- The job: space 19 rollers evenly in a tapered roller wheel bearing, and stop them falling outward when the outer ring is off.
- Heights are from the inner ring's back face. All cones share an apex on the axis at 151 mm.
- Rollers: axes at 11.5°, the first at -91° from +x. Half-angle 1.6°; ends 139 and 150.8 mm from the apex.
- Inner ring: ribs 57 mm across up to 2.9 mm high, and 49.3 mm across from 14.5 to 17.5 mm.
- Outer ring: raceway at 13.1°, from 4.1 to 16.8 mm high.
- Touch neither ring. Stay between heights 0 and 19.2 mm.
- The inner ring goes in after the rollers, whose small ends must tip out 0.7 mm to let it pass.
- It carries no wheel load and turns at 0.57 of wheel speed, in grease at -40 to 120 °C.
- Quantity: 200,000 a year.

Since it only guides, 1 mm DC01 sheet is enough. It is drawn to a conical dish, pierced and coined. Soft steel also lets the bars be bowed out for assembly and pressed straight afterwards; this is the closed shape.

The wall's inside lies at 12.1°, outside the rollers' axes, so the bars can hold the rollers in. It still clears the outer raceway by 1.4 mm. Each pocket's inner edges are guide faces enclosing 48°, with 0.12 mm of play. Beyond them the mouth is 0.7 mm narrower than the roller, which cannot pass. End play is 0.25 mm at each end.

The bars are 1.9 mm wide at their narrowest, nearly twice the sheet. The small ring turns inward as a flange, whose 52 mm hole clears the 49.3 mm rib by 1.35 mm a side. The dish runs from 1.5 to 18.4 mm high.

The model, in FreeCAD:

```python
"""Cage. Pressed cage as closed, with heights from the cone's back face."""

from math import cos, radians, sin, tan

import FreeCAD as App
import Part
from FreeCAD import Vector

APEX = 151  # above the cone's back face
CUP_ANGLE = 13.1  # half-angle
ROLLER_ANGLE = 1.6  # half-angle
AXIS_ANGLE = CUP_ANGLE - ROLLER_ANGLE
ROLLERS = 19
FIRST_ROLLER = -91  # degrees from +x
ROLLER_LENGTH = 11.8
SMALL_END = 139  # from the apex
LARGE_END = SMALL_END + ROLLER_LENGTH
SHEET = 1
CAGE_ANGLE = 12.1  # inside of the wall, which lies outside the rollers' axes
CAGE_TOP = 18.4
CAGE_HOLE = 52
CAGE_BEND = 2  # inside radius
CAGE_RIM = 1.5  # height of the large ring's edge
POCKET_ANGLE = 48  # between the two guide faces
POCKET_PLAY = 0.12  # at each guide face
POCKET_LIP = 0.35  # the window's mouth is this much narrower than its roller, a side, so that it can't fall out
POCKET_END_PLAY = 0.25  # at each end
POCKET_CORNER = 0.5


def ray(angle, distance):
    """(r, z) at a distance from the apex, down the cone of this half-angle."""
    return distance * sin(radians(angle)), APEX - distance * cos(radians(angle))


def radius_at(angle, z):
    """Radius of the cone of this half-angle at height z."""
    return (APEX - z) * tan(radians(angle))


def roller_radius(distance):
    return distance * tan(radians(ROLLER_ANGLE))


def seats():
    """Each roller's place: origin in the middle of the large end, z along the roller, x outward."""
    place = App.Placement(Vector(SEAT_R, 0, SEAT_Z), App.Rotation(Vector(0, 1, 0), -AXIS_ANGLE))
    return [
        App.Placement(Vector(0, 0, 0), App.Rotation(Vector(0, 0, 1), FIRST_ROLLER + 360 * i / ROLLERS)) * place
        for i in range(ROLLERS)
    ]


SEAT_R, SEAT_Z = ray(AXIS_ANGLE, LARGE_END)
POCKET_ENDS = LARGE_END + POCKET_END_PLAY, SMALL_END - POCKET_END_PLAY


def pocket():
    """The room for one roller, in the roller's frame: a straight-sided window whose inner edges are coined to guide faces."""
    half = radians(POCKET_ANGLE / 2)
    sections = []
    for distance in POCKET_ENDS:
        depth = roller_radius(distance)
        wide, mouth = (depth + POCKET_PLAY) / cos(half), depth - POCKET_LIP
        side = [(0, wide), ((wide - mouth) / tan(half), mouth), (depth, mouth)]
        outline = [(x, -y) for x, y in side] + side[::-1]
        z = LARGE_END - distance
        sections.append(Part.makePolygon([Vector(x, y, z) for x, y in outline + outline[:1]]))
    room = Part.makeLoft(sections, True, True)
    corners = []
    for edge in room.Edges:
        a, b = [vertex.Point for vertex in edge.Vertexes]
        if abs(a.z - b.z) < 1e-6 and abs(a.x - b.x) > 1e-6:
            corners.append(edge)
    return room.makeFillet(POCKET_CORNER, corners)


def outer_edge(shape, z):
    """The largest circular edge at height z."""
    circles = [
        edge for edge in shape.Edges
        if isinstance(edge.Curve, Part.Circle) and abs(edge.Curve.Center.z - z) < 1e-6
    ]
    return max(circles, key=lambda edge: edge.Curve.Radius)


def cage_dish():
    """The drawn dish: a flange, a bend and a conical wall of one thickness."""
    under = CAGE_TOP - SHEET
    wall = SHEET / cos(radians(CAGE_ANGLE))  # measured level
    profile = [
        (radius_at(CAGE_ANGLE, CAGE_RIM), CAGE_RIM),
        (radius_at(CAGE_ANGLE, under), under),
        (CAGE_HOLE / 2, under),
        (CAGE_HOLE / 2, CAGE_TOP),
        (radius_at(CAGE_ANGLE, CAGE_TOP) + wall, CAGE_TOP),
        (radius_at(CAGE_ANGLE, CAGE_RIM) + wall, CAGE_RIM),
    ]
    outline = Part.makePolygon([Vector(r, 0, z) for r, z in profile + profile[:1]])
    dish = Part.Face(outline).revolve(Vector(0, 0, 0), Vector(0, 0, 1), 360)
    dish = dish.makeFillet(CAGE_BEND, [outer_edge(dish, under)])
    return dish.makeFillet(CAGE_BEND + SHEET, [outer_edge(dish, CAGE_TOP)])


cage, window = cage_dish(), pocket()
for seat in seats():
    window.Placement = seat
    cage = cage.cut(window)

result = cage
Part.show(result)
```
